Input shaft of a 3:1 planetary gearbox: it takes a servo's shaft at one end and drives three planets at the other. 3,000 rpm, 0.7 Nm at the motor's limit, 300 a year.

Distances from the front end:
- 0 to 5: bearing, 5 bore, 11 outside.
- 5.6 to 12.6: planets, module 0.6, 18 teeth, 20 degrees, centres 16.2 from the axis. Backlash share 0.014.
- 23 to 27: bearing, 20 bore, 27 outside.
- 28 to 32: lip seal for a 20 mm shaft, pushed on from the back.
- 32.5 to 45.5: clamp ring, 18 bore, opened to 18.4 over its front 4 mm, kept on by a circlip in a 17 mm groove while no motor is fitted.
- 25 to 55: the motor's plain shaft, 14 mm; its flange face is at 55.

The shaft enters from the back through a carrier with a 24 mm bore, which ends at 22.5. Both inner rings are pressed on.

Sun and shaft are one piece, which saves a joint and keeps the teeth true to the bearings. The centres give 36 teeth, with tips at 22.8 mm, so they pass the carrier's 24 mm bore. The teeth are 8 wide, to cover the planets. Behind them the neck is 19 mm, below the 20.1 mm roots, so the hob runs out freely.

It is turned from 16MnCr5, hobbed and slit. Teeth and seal land are case-hardened; bearing seats, seal land and socket are ground, the land without lead.

The socket is 14 mm and starts at 24, 1 mm beyond the motor shaft's tip. Its wall is 2 mm under the clamp ring. A 1.5 mm slit across it, from 33.5 to the open end, lets the clamp ring close it on the shaft.

A collar of 21.8 mm seats the larger bearing. Behind the seal's land a 30 degree cone drops to the 18 mm socket, so that the lip slides up without being cut.

The model, in CadQuery:

```python
"""Sun shaft. The sun is cut on the input shaft, whose slit socket takes the motor's shaft.

The front end lies at z = 9.5, and the socket opens toward +z.
"""

import math
import cadquery as cq

LEAD_IN, EDGE = 0.5, 0.3  # chamfers at bores, spigots and shaft ends, and at small seats
SPIGOT_PLAY = 0.04  # off the diameter of a pilot
MODULE, PRESSURE_ANGLE, BACKLASH = 0.6, 20, 0.028
TOOTH_THINNING = BACKLASH / 2  # each gear of a mesh gives half of the backlash
SUN_TEETH = 36
BEARING_6902, BEARING_6707, BEARING_6704, BEARING_685 = (15, 28, 7), (35, 44, 5), (20, 27, 4), (5, 11, 5)
GEARBOX_BEARINGS = (BEARING_6902, BEARING_6707, BEARING_6704, BEARING_685)
JOURNAL_GRIPS = (0.005, 0.007, 0.006, 0.002)
FRONT_JOURNAL, REAR_JOURNAL, INPUT_JOURNAL, PILOT_JOURNAL = (bore + grip for (bore, _, _), grip in zip(GEARBOX_BEARINGS, JOURNAL_GRIPS))
RELIEF = 0.5  # beside a bearing's other ring
REAR_BEARING_Z = 27
WINDOW_FROM = 14.5
SUN_FROM, SUN_TO, SUN_NOSE_D, SUN_NECK_D, SUN_COLLAR_D, SUN_COLLAR_L = 15, 23, 6.6, 19, 21.8, 1.5
INPUT_BEARING_Z = REAR_BEARING_Z + BEARING_6707[2] + RELIEF
SEAL_CONE_FROM, SEAL_CONE_TO = 40.5, 42.3  # lead-in for the input seal's lip, ISO 6194-1
MOTOR_SHAFT_D, SOCKET_D, SOCKET_FLOOR, SOCKET_END, SLIT_W = 14, 18, 33.5, 58, 1.5  # for a 14 x 30 servo shaft
CLAMP_Z = 42
CLAMP_W = 13
RETAINER_GROOVE_D = 17
RETAINER_GROOVE_W = 1.3
RETAINER_Z = CLAMP_Z + CLAMP_W + 0.1


def polar(radius, angle):
    return radius * math.cos(math.radians(angle)), radius * math.sin(math.radians(angle))


def broken(corners):
    """A closed (diameter, z) outline; a third number chamfers that corner by so much."""
    points = []
    for before, corner, after in zip([corners[-1], *corners], corners, [*corners[1:], corners[0]]):
        d, z = corner[:2]
        if len(corner) == 2:
            points.append((d, z))
            continue
        for other in (before, after):
            step = corner[2] / math.hypot((other[0] - d) / 2, other[1] - z)
            points.append((d + (other[0] - d) * step, z + (other[1] - z) * step))
    return points


def half_section(corners):
    """The sketch that a round piece is revolved from."""
    return cq.Workplane("XZ").polyline([(d / 2, z) for d, z in broken(corners)]).close()


def gear_outline(teeth, root_d, tip_d, thinning):
    """Involute teeth, the first centred on x; each flank is an arc through three points of the involute."""
    alpha = math.radians(PRESSURE_ANGLE)
    pitch_r, root, tip = MODULE * teeth / 2, root_d / 2, tip_d / 2
    base = pitch_r * math.cos(alpha)

    def half_angle(r):
        a = math.acos(base / max(r, base))
        return math.degrees((math.pi * MODULE / 2 - thinning) / (2 * pitch_r) + math.tan(alpha) - alpha - math.tan(a) + a)

    foot = max(root, base)
    step = 360 / teeth
    outline = cq.Workplane("XY").moveTo(*polar(root, -half_angle(root)))
    for k in range(teeth):
        middle = k * step
        if root < base:
            outline = outline.lineTo(*polar(base, middle - half_angle(base)))
        outline = (
            outline
            .threePointArc(polar(pitch_r, middle - half_angle(pitch_r)), polar(tip, middle - half_angle(tip)))
            .threePointArc(polar(tip, middle), polar(tip, middle + half_angle(tip)))
            .threePointArc(polar(pitch_r, middle + half_angle(pitch_r)), polar(foot, middle + half_angle(foot)))
        )
        if root < base:
            outline = outline.lineTo(*polar(root, middle + half_angle(root)))
        outline = outline.threePointArc(polar(root, middle + step / 2), polar(root, middle + step - half_angle(root)))
    return outline.close()


def tip_d(teeth):
    return MODULE * (teeth + 2)


def root_d(teeth):
    return MODULE * (teeth - 2.5)


def tooth_gaps(teeth, length):
    """What the hob takes from a blank."""
    gear = gear_outline(teeth, root_d(teeth), tip_d(teeth) + MODULE / 4, TOOTH_THINNING).extrude(length)
    return cq.Workplane("XY").circle(tip_d(teeth) / 2 + MODULE).extrude(length).cut(gear)


PILOT_BEARING_Z = WINDOW_FROM - BEARING_685[2]
SUN_OUTSIDE = [(0, PILOT_BEARING_Z), (PILOT_JOURNAL, PILOT_BEARING_Z, LEAD_IN), (PILOT_JOURNAL, WINDOW_FROM), (SUN_NOSE_D, WINDOW_FROM), (SUN_NOSE_D, SUN_FROM),
               (tip_d(SUN_TEETH), SUN_FROM, EDGE), (tip_d(SUN_TEETH), SUN_TO), (SUN_NECK_D, SUN_TO), (SUN_NECK_D, INPUT_BEARING_Z - SUN_COLLAR_L), (SUN_COLLAR_D, INPUT_BEARING_Z - SUN_COLLAR_L),
               (SUN_COLLAR_D, INPUT_BEARING_Z), (INPUT_JOURNAL, INPUT_BEARING_Z), (INPUT_JOURNAL, SEAL_CONE_FROM), (SOCKET_D - SPIGOT_PLAY, SEAL_CONE_TO), (SOCKET_D - SPIGOT_PLAY, SOCKET_END, LEAD_IN)]
SUN_INSIDE = [(MOTOR_SHAFT_D, SOCKET_END, LEAD_IN), (MOTOR_SHAFT_D, SOCKET_FLOOR, LEAD_IN), (0, SOCKET_FLOOR)]
SOCKET_SLIT_FROM = CLAMP_Z + 1

retainer_groove = (
    cq.Workplane("XY", origin=(0, 0, RETAINER_Z))
    .circle(SOCKET_D / 2)
    .circle(RETAINER_GROOVE_D / 2)
    .extrude(RETAINER_GROOVE_W)
)
slit = (
    cq.Workplane("XY", origin=(0, 0, SOCKET_SLIT_FROM))
    .box(2 * SOCKET_D, SLIT_W, SOCKET_END, centered=(True, True, False))
)

shaft = (
    half_section(SUN_OUTSIDE + SUN_INSIDE)
    .revolve(360, (0, 0), (0, 1))
    .cut(tooth_gaps(SUN_TEETH, SUN_TO - SUN_FROM).translate((0, 0, SUN_FROM)))
    .cut(retainer_groove)
    .cut(slit)
)

result = shaft
```
